Firebricks line the walls of a stove, standing loose on end. Something must keep their tops from falling into the fire, yet let the owner change a brick by hand.

Take the top of the bricks as zero height. Each brick is 229 mm tall, 32 mm thick and weighs up to 1.6 kg. Above the bricks runs a steel air channel. Its underside is 21 mm up and its lower edge is rounded to 6 mm, so its flat face starts 27 mm up. That face stands 6 mm nearer the fire than the bricks' front faces. Air tubes leave that face from 46 mm up, so stay below them. A brick goes in leaning, with its top towards the wall, and is then swung upright.

There are six places in each stove, each at a joint between two bricks, so 18,000 a year. The part sits in the flames.

At a joint, one tab can hold two bricks. This one is 50 mm wide, so each brick gets 25 mm. It is 3 mm S235, laser cut, folded once, welded to the channel and painted.

The upper leg is 36 mm long. It starts 3 mm above the bricks, laps the channel's flat face by 12 mm and ends 39 mm up, clear of the tubes.

Below the bend, a 30 mm leg flares 35 degrees towards the fire and reaches about 22 mm below the brick tops. A brick held at the same slant slides up behind it and then swings upright. Once the brick stands on the floor, the tab catches it after about 8 mm of lean. The lower corners are rounded to 8 mm, since hands and bricks pass them.

The part in CadQuery (millimetres):

```python
"""Brick tab. Holds the tops of two wall bricks, and flares below them to lead them in

z = 0 is the bend, 3 mm above the brick tops; y = 0 is the channel's face, and the fire is towards -Y.
"""

from math import cos, radians, sin, tan
import cadquery as cq

DUCT_T = 3
TAB_W = 50
TAB_LAP = 36
TAB_L = 30
TAB_FLARE = 35

flare = radians(TAB_FLARE)
tip = (-TAB_L * sin(flare), -TAB_L * cos(flare))
bend = (-DUCT_T, DUCT_T * tan(flare / 2))

tab = (
    cq.Workplane("YZ")
    .polyline([
        tip,
        (0, 0),
        (0, TAB_LAP),
        (-DUCT_T, TAB_LAP),
        bend,
        (tip[0] - DUCT_T * cos(flare), tip[1] + DUCT_T * sin(flare)),
    ])
    .close()
    .extrude(TAB_W / 2, both=True)
)

# The bend: inner radius DUCT_T, outer radius 2 * DUCT_T
tab = tab.edges(cq.selectors.NearestToPointSelector((0, 0, 0))).fillet(2 * DUCT_T)
tab = tab.edges(cq.selectors.NearestToPointSelector((0, *bend))).fillet(DUCT_T)

# Round the corners of the flared end
tab = tab.faces("<Z").edges("not |X").fillet(8)

result = tab
```
